Please design the right-hand upright of a robot's column. Heights are from the steel deck it stands on; x is measured from its own middle line.

Onto its outer face, 115 mm from the robot's middle, come parts with 5.5 mm holes for M5 screws, all at x 0:
- foot bracket, 4 mm thick: 21, 59, 97 mm
- three cross members, 3 mm: 250 and 278, 500 and 528, 635 and 663 mm
- head frame, 3 mm: 699 and 731 mm; its roof is at 796 mm.

A 3 mm screen carrier lies against its front at x 20. Its M5 screws are 12 mm in from the outer face, at 134, 389, 559 and 715 mm.

The trays bend the foot backward with 16.5 N m. Screws can be reached only from outside and from the front. 4,000 a year, dry.

Everything bolts to two flat faces along one straight bar, and no nut can be held inside. So the bar itself must hold threads.

A channel extruded in 6063-T6, 40 x 20 mm, opens toward the robot's middle and offers both faces. The web is 6 mm and the flanges 8 mm thick, which gives an M5 screw more than its own diameter of thread. Strength would allow less: 16.5 N m gives about 4.5 MPa, even beside a hole in the front flange.

The bar is sawn to 744 mm. That clears the last screw by 13 mm and ends below the head frame's roof. Eleven web holes lie on the middle line, where bending is least, and four more go through the front flange. Some 3 km of bar a year justifies a die.

CAD program (CadQuery, mm):

```python
"""Right upright, drawn where it stands in the robot: z is from the floor, with the deck's top at 241, and the bar's middle line is at x 110."""

import cadquery as cq

UPPER_Z = 236
UPPER_T = 5
UPPER_TOP = UPPER_Z + UPPER_T
UPRIGHT_X, UPRIGHT_Y, UPRIGHT, UPRIGHT_TOP = 110, 115, (40, 20, 6, 8), 985  # middle x, outer y; depth, width, web, flange
CARRIER_X = 130
MEMBERS = [(505, 38), (755, 66), (890, 66)]  # z and rear x; the lower two carry the trays

GUSSET_Z = (262, 300, 338)
MEMBER_Z = [z + d for z, _ in MEMBERS for d in (-14, 14)]
HEAD_FRAME_SCREW_Z = (940, 972)

side = -1
CARRIER_SCREWS = [(side * (UPRIGHT_Y - 12), z) for z in (375, 630, 800, 956)]


def upright_section(side):
    """A channel that opens toward the middle."""
    depth, width, web, flange = UPRIGHT
    half = [(depth / 2, 0), (depth / 2, width), (depth / 2 - flange, width), (depth / 2 - flange, web)]
    return [(UPRIGHT_X + x, side * (UPRIGHT_Y - y)) for x, y in half + [(-x, y) for x, y in half[::-1]]]


web_holes = (
    cq.Workplane("XZ", origin=(0, side * (UPRIGHT_Y - 3), 0))
    .pushPoints([(UPRIGHT_X, z) for z in (*GUSSET_Z, *MEMBER_Z, *HEAD_FRAME_SCREW_Z)])
    .circle(5 / 2)
    .extrude(5, both=True)
)

carrier_holes = (
    cq.Workplane("YZ", origin=(CARRIER_X - 4, 0, 0))
    .pushPoints(CARRIER_SCREWS)
    .circle(5 / 2)
    .extrude(5, both=True)
)

bar = (
    cq.Workplane("XY", origin=(0, 0, UPPER_TOP))
    .polyline(upright_section(side))
    .close()
    .extrude(UPRIGHT_TOP - UPPER_TOP)
    .cut(web_holes)
    .cut(carrier_holes)
)

result = bar
```
